- Keeps dropped objects off the belt and rails of a linear axis, 1,842 long.
- Datum: centre line; heights from the axis's underside.
- Rests at 74 on an end block at each end, 115 wide; M4 threads 43 out, 13 from each end. No support between.
- The carriage's arms pass below it, tops at 67.3, and rise outside it from 62 out. A tool plate runs above, underside at 94.
- Two shoes on the carriage can guide it: tongues from 77 to 84.5 high, reaching 46 out; their feet reach 37.
- Belt fixings reach 85.3 high within 15 of centre.
- It must come off without removing the carriage.
- 600 a year.

A long constant section with inside details is an extrusion: 6063, cut to 1,842, drilled and anodised, with 2 mm skirts and a roof 2 mm thick in its middle.

Held only at its ends it sags: 12 N/m over 1.82 m, with 16,000 mm⁴ of section, gives about 1.5 mm, and the skirts, ending at 69, have 1.7 above the arms. So a ledge inside each skirt forms a groove for the shoes. The groove's top is at 85, and the shoes carry the cover after 0.5. The ledge is also the foot that rests on the end blocks, and it stiffens the section.

Because the shoes sit in the grooves, the cover slides off lengthwise, under the tool plate with 4 to spare. It is 120 wide and clears the uprights by 2.

Its four screws seat on the ledges. Holes of 9 mm in the roof let the heads and the key through.

CAD program (build123d, mm):

```python
"""Top cover."""

import math
from collections import namedtuple
from build123d import *

BASE_L = 1842
EDGE_R = 0.5
COVER_W, COVER_Z, COVER_EDGE_Z, SKIRT_Z, COVER_T = 120, 90, 87, 69, 2
PANEL_W, PANEL_SINK = 60, 0.5
LEDGE_X, LEDGE_Z, LEDGE_T, GROOVE_TOP = 38, 74, 2.5, 85
COVER_SCREW_X, COVER_SCREW_Y, COVER_ACCESS_D = 43, 13, 9
THREADS = {3: (0.5, 3.4, 6.5), 4: (0.7, 4.5, 8), 5: (0.8, 5.5, 10), 6: (1, 6.6, 11)}
DRILL_POINT, MOUTH = 140, 0.3
WAYS = {"+X": (1, 0, 0), "-X": (-1, 0, 0), "+Y": (0, 1, 0), "-Y": (0, -1, 0), "+Z": (0, 0, 1), "-Z": (0, 0, -1)}
Holes = namedtuple("Holes", "name face points d depth through thread ream length cbore sink", defaults=(0, 0, 0, None, 0))


def hole_outline(holes):
    """Half the section of a hole, from its mouth down."""
    r = (holes.thread or holes.ream or holes.d) / 2
    if holes.cbore:
        points = [(holes.cbore[0] / 2, 0), (holes.cbore[0] / 2, -holes.cbore[1]), (r, -holes.cbore[1])]
    elif holes.sink:
        points = [(holes.sink / 2, 0), (r, r - holes.sink / 2)]
    elif holes.thread or holes.ream:
        points = [(r + MOUTH, 0), (r, -MOUTH)]
    else:
        points = [(r, 0)]
    if holes.through:
        return [(0, 0), *points, (r, -holes.depth), (0, -holes.depth)]
    if holes.length:
        points += [(r, -holes.length), (holes.d / 2, -holes.length)]
    point = holes.d / 2 / math.tan(math.radians(DRILL_POINT / 2))
    return [(0, 0), *points, (holes.d / 2, -holes.depth), (0, -holes.depth - point)]


def drill(*hole_sets):
    """Cuts sets of holes from the part that is being built."""
    for holes in hole_sets:
        tool = Solid.revolve(Face(Wire.make_polygon([(r, 0, z) for r, z in hole_outline(holes)])), 360, Axis.Z)
        with Locations(*[Plane(point, z_dir=WAYS[holes.face]) for point in holes.points]):
            add(tool, mode=Mode.SUBTRACT)


def both(x):
    return (-x, x)


def symmetric(half):
    """A whole outline from its right half. Corners are (x, y) or (x, y, radius)."""
    return [*half, *[(-x, *rest) for x, *rest in reversed(half)]]


def rounded_edges(corners):
    """The outline's corners as (start, middle, end) of their arcs; a sharp corner is one point."""
    arcs = []
    for before, corner, after in zip([corners[-1], *corners], corners, [*corners[1:], corners[0]]):
        at, radius = Vector(corner[:2]), corner[2] if len(corner) > 2 else 0
        back, on = (Vector(before[:2]) - at).normalized(), (Vector(after[:2]) - at).normalized()
        half = math.acos(max(-1, min(1, back.dot(on)))) / 2
        reach = radius / math.tan(half)
        arcs.append((at + back * reach, at + (back + on).normalized() * (radius / math.sin(half) - radius), at + on * reach) if radius else (at,))
    return arcs


def outline(corners):
    arcs = rounded_edges(corners)
    with BuildSketch() as sketch:
        with BuildLine():
            for arc, following in zip(arcs, [*arcs[1:], arcs[0]]):
                if len(arc) == 3:
                    ThreePointArc(*arc)
                if (following[0] - arc[-1]).length > 1e-6:
                    Line(arc[-1], following[0])
        make_face()
    return sketch.sketch


def along_y(corners, y0, y1, mode=Mode.ADD):
    """Extrudes a section of (x, z) corners along the travel."""
    extrude(Plane.XZ.offset(-y0) * outline(corners), y1 - y0, dir=(0, 1, 0), mode=mode)


COVER_SCREWS = [(x, y) for y in (COVER_SCREW_Y, BASE_L - COVER_SCREW_Y) for x in both(COVER_SCREW_X)]
COVER_HOLES = [Holes("cover screws", "+Z", [(x, y, COVER_Z) for x, y in COVER_SCREWS], THREADS[4][1], COVER_Z - LEDGE_Z, True, cbore=(COVER_ACCESS_D, COVER_Z - GROOVE_TOP + 1))]


def cover_section():
    """A roof with skirts; a ledge inside each skirt forms the U groove for the slider's shoes."""
    side, skirt, panel, under = COVER_W / 2, COVER_W / 2 - COVER_T, PANEL_W / 2, COVER_Z - PANEL_SINK - COVER_T
    return symmetric([
        (LEDGE_X - 3, under, 2), (LEDGE_X + 1, GROOVE_TOP, 1), (skirt, GROOVE_TOP, 1), (skirt, LEDGE_Z + LEDGE_T, 1),
        (LEDGE_X, LEDGE_Z + LEDGE_T, EDGE_R), (LEDGE_X, LEDGE_Z, EDGE_R), (skirt, LEDGE_Z, EDGE_R), (skirt, SKIRT_Z, EDGE_R), (side, SKIRT_Z, EDGE_R),
        (side, COVER_EDGE_Z, 1.5), (panel, COVER_Z), (panel - PANEL_SINK, COVER_Z - PANEL_SINK)])


with BuildPart() as part:
    along_y(cover_section(), 0, BASE_L)
    drill(*COVER_HOLES)

result = part.part
```
